Round a pool robot's axial impeller goes a tube that takes in filtered water at the sides, guides it past the blades and leads it up to the lid without swirl. Peak flow is about 25,600 l/h. Heights are in mm above its four screw points, which lie at radius 45 and -20°, 55°, 125° and 200° about the pump's axis. A motor tower fills the middle, 57 across up to 30 high, then 29 up to 58. The blades, 68 across, turn between 61 and 75; their hub, 26 across, ends at 81. The lid's round opening, 67 across, starts at 153. With the lid and filter off, a 12 mm test finger must not reach the blades; 10 mm below the screw points lies a closed floor. In front, at 270°, it ends 41 from the axis at the filter's shaft; the filter's wall stands 43.5 from the axis at the height of the screw points. It stands in chlorinated water. 100,000 needed a year.

Blade clearance and finger safety pull against free flow, and one moulding must settle both. PP with 30 % glass resists chlorine and stays round. The bore tapers by 1° for the mould and leaves 1.0 to 1.2 mm round the blades.

Water enters through sixteen slots, 51.5 high and about 11 wide at most, with more than twice the outlet's area. Below them 10 mm stays open, too low for a finger, and the tower would leave it less than 10 mm to go up.

The twelve bars between the slots, 54 long and 2 to 3 mm wide, would be too weak if they hung free at the foot: 1 N there would bend one aside by about 2.5 mm, and halfway up some 3 N on each of two bars would open the slot from 10.3 to 12 mm, so a finger slanted upward could pass over the tower's shoulder to the blades. So a ring 2.5 high joins the bars' feet on the outside, level with the screw lugs and out to radius 42.6. Held at both ends, a bar gives about 0.08 mm per N halfway up: the same 3 N opens the slot only to 10.8 mm, and 12 mm takes some 11 N on each bar. The ring needs no slide in the mould, clears the filter by 0.9 mm and leaves only 10 mm open below it.

Above the impeller six vanes take out the swirl. They carry a hub in line with the impeller's, which starts 16 mm above it, and a guard ring of radius 23.5 that splits the passage into gaps of 9.0 and 9.6 mm.

Over the vanes the hub runs out in a cone, from 13.1 to 5.5 mm radius, so the passage widens and the water slows before it leaves. The tube ends 0.2 under the lid. A small hole in the cone lets air out. The mould parts at the vanes' top, where the bore is narrowest.

The model, in FreeCAD:

```python
"""Flow guide, about the pump's axis; its screw points lie at z = 113."""

import math
import FreeCAD as App
import Part
from FreeCAD import Vector

WALL = 2.5
DRAFT, RIB_DRAFT, SHUT_OFF = 1, 0.6, 3  # the last for edges along which the halves of a mould shut on each other
COVE, RIB_COVE = 1.2, 0.8  # radii of inside corners: between walls, and at the roots of ribs and bosses
SMALL = 2.9  # the tapping screw
CLEAR = {SMALL: 3.3}
OUTLET_FOOT = 266
IMPELLER_Z = 174
IMPELLER_H = 20
GUIDE_Z, GUIDE_R, GUIDE_LEGS, GUIDE_FOOT_R, VANE_FOOT = 113, 36.3, (-20, 55, 125, 200), 45, 214
VANE_TOP, CONE_R = 236, 5.5  # above the vanes the hub runs out in a cone, so the water slows before the outlet
GUARD_R, GUARD_PITCH, GUARD_BAR = 23.5, 18, 4.5  # radius of the ring on the vanes; rough pitch and width of the bars in the intakes, in degrees
GUARD_FOOT_R = 42.6  # outside of the ring that joins the bars' feet, 0.9 clear of the filter
AXIS = Vector(0, 0, 1)


def outline(corners, z, grow=0):
    """A closed sketch through corners (x, y), which run counter-clockwise, offset outward by grow."""
    flat = [Vector(x, y, z) for x, y in corners]
    points = []
    for k, p in enumerate(flat):
        a, b = (p - flat[k - 1]).normalize(), (flat[(k + 1) % len(flat)] - p).normalize()
        points.append(p + (a + b).cross(AXIS) * (grow / (1 + a.dot(b))))
    return Part.makePolygon(points + points[:1])


def span(u0, u1, v0, v1):
    return [(u0, v0), (u1, v0), (u1, v1), (u0, v1)]


def lean(length, degrees):
    return abs(length) * math.tan(math.radians(degrees))


def polar(r, degrees):
    return r * math.cos(math.radians(degrees)), r * math.sin(math.radians(degrees))


def pad(corners, start, end, draft):
    """The sketch extruded from start to end; it narrows on the way by the draft, or widens if that is negative."""
    grow = -math.copysign(lean(end - start, abs(draft)), draft)
    return Part.makeLoft([outline(corners, start), outline(corners, end, grow)], True, True)


def turned(profile):
    """The sketch (r, z) revolved about z."""
    points = [Vector(r, 0, z) for r, z in profile]
    return Part.Face(Part.makePolygon(points + points[:1])).revolve(Vector(0, 0, 0), AXIS, 360)


def around(shape, angles):
    return [shape.rotated(Vector(0, 0, 0), AXIS, angle) for angle in angles]


def evenly(count, start=0):
    return [start + 360 * k / count for k in range(count)]


GUIDE_TOP, INTAKE_TOP = OUTLET_FOOT - 0.2, IMPELLER_Z - 7


def guide_radius(z):
    return GUIDE_R - lean(z - GUIDE_Z, DRAFT)


def guide_wall():
    """All inside the wall, which flares round the intakes."""
    r = guide_radius(INTAKE_TOP) + WALL
    return turned([(0, GUIDE_Z), (r + lean(INTAKE_TOP - GUIDE_Z, SHUT_OFF), GUIDE_Z), (r, INTAKE_TOP), (guide_radius(GUIDE_TOP) + WALL, GUIDE_TOP), (0, GUIDE_TOP)])


def guide_bore():
    """It is narrowest at the vanes' upper edge, where the halves of the mould meet."""
    knee, r = IMPELLER_Z + IMPELLER_H, guide_radius(GUIDE_TOP)
    return turned([
        (0, GUIDE_Z),
        (guide_radius(INTAKE_TOP) + lean(INTAKE_TOP - GUIDE_Z, SHUT_OFF), GUIDE_Z),
        (guide_radius(INTAKE_TOP), INTAKE_TOP),
        (guide_radius(knee), knee),
        (r - lean(GUIDE_TOP - VANE_TOP, RIB_DRAFT), VANE_TOP),
        (r, GUIDE_TOP),
        (0, GUIDE_TOP),
    ])


def guide_intakes():
    """Slots between the legs; at the foot they end at the wall's outside, so their core draws down through the ring."""
    outside = Part.makeCylinder(2 * GUIDE_R, WALL, Vector(0, 0, GUIDE_Z)).cut(guide_wall())  # left to the ring
    outside = outside.rotated(Vector(0, 0, 0), AXIS, GUIDE_LEGS[0])  # its seam lies in a leg
    slots = []
    for a, b in zip(GUIDE_LEGS, (*GUIDE_LEGS[1:], GUIDE_LEGS[0] + 360)):
        room = b - a - 20 + GUARD_BAR
        count = round(room / GUARD_PITCH)
        width = room / count - GUARD_BAR
        for k in range(count):
            start = a + 10 + room * k / count
            corners = [polar(30, start), polar(45, start), polar(45, start + width), polar(30, start + width)]
            slots.append(pad(corners, INTAKE_TOP, GUIDE_Z - 1, -0.55).cut(outside))
    return slots


top = VANE_TOP
knee = IMPELLER_Z + IMPELLER_H

# inner layer of the wall, which carries the vanes
sleeve = Part.makeCylinder(GUIDE_R, top - knee, Vector(0, 0, knee))
hub = turned([(13.1, top), (12.8, VANE_FOOT - 4), (11.2, VANE_FOOT - 4), (10.9, top)])
vane = pad(span(12.2, guide_radius(top) + 1.5, -1.1, 1.1), top, VANE_FOOT, 0.55)
vanes = sleeve.cut(guide_bore()).multiFuse([hub] + around(vane, evenly(6))).removeSplitter()  # straightening vanes
roots = [e for e in vanes.Edges if {round(v.Z, 2) for v in e.Vertexes} == {VANE_FOOT, top}]
vanes = vanes.makeFillet(RIB_COVE, roots)
vanes = vanes.fuse(turned([(GUARD_R - 0.8, top), (GUARD_R + 0.8, top), (GUARD_R + 0.65, top - 10), (GUARD_R - 0.65, top - 10)]))

# ring that joins the bars' feet; its seam lies in a leg
ring = Part.makeCone(GUARD_FOOT_R, GUARD_FOOT_R - lean(WALL, DRAFT), WALL, Vector(0, 0, GUIDE_Z))
ring = ring.rotated(Vector(0, 0, 0), AXIS, GUIDE_LEGS[0])

guide = guide_wall().fuse(ring)
guide = guide.cut(guide_bore()).cut(sleeve)
guide = guide.cut(guide_intakes())

foot = Part.makeBox(GUIDE_FOOT_R + 4.5 - GUIDE_R - WALL, 10, WALL, Vector(GUIDE_R + WALL, -5, GUIDE_Z))
foot = foot.makeFillet(1, [e for e in foot.Edges if e.BoundBox.ZLength > 1])
guide = guide.multiFuse(around(foot, GUIDE_LEGS)).removeSplitter()

# the hub's cone
cone = turned([(0, GUIDE_TOP), (CONE_R, GUIDE_TOP), (13.1, top), (10.9, top), (CONE_R - 1.6, GUIDE_TOP - WALL), (0, GUIDE_TOP - WALL)])
cone = cone.makeFillet(COVE, [e for e in cone.Edges if isinstance(e.Curve, Part.Circle) and abs(e.CenterOfMass.z - (GUIDE_TOP - WALL)) < 0.01])
guide = guide.fuse(vanes).fuse(cone).removeSplitter()

# air vent, screws
holes = [Part.makeCylinder(2.5 / 2, 3, Vector(-1.6, 0, GUIDE_TOP - 3))]
holes += [Part.makeCylinder(CLEAR[SMALL] / 2, 3, Vector(*polar(GUIDE_FOOT_R, angle), GUIDE_Z)) for angle in GUIDE_LEGS]
guide = guide.cut(holes).removeSplitter()

result = guide
Part.show(result)
```
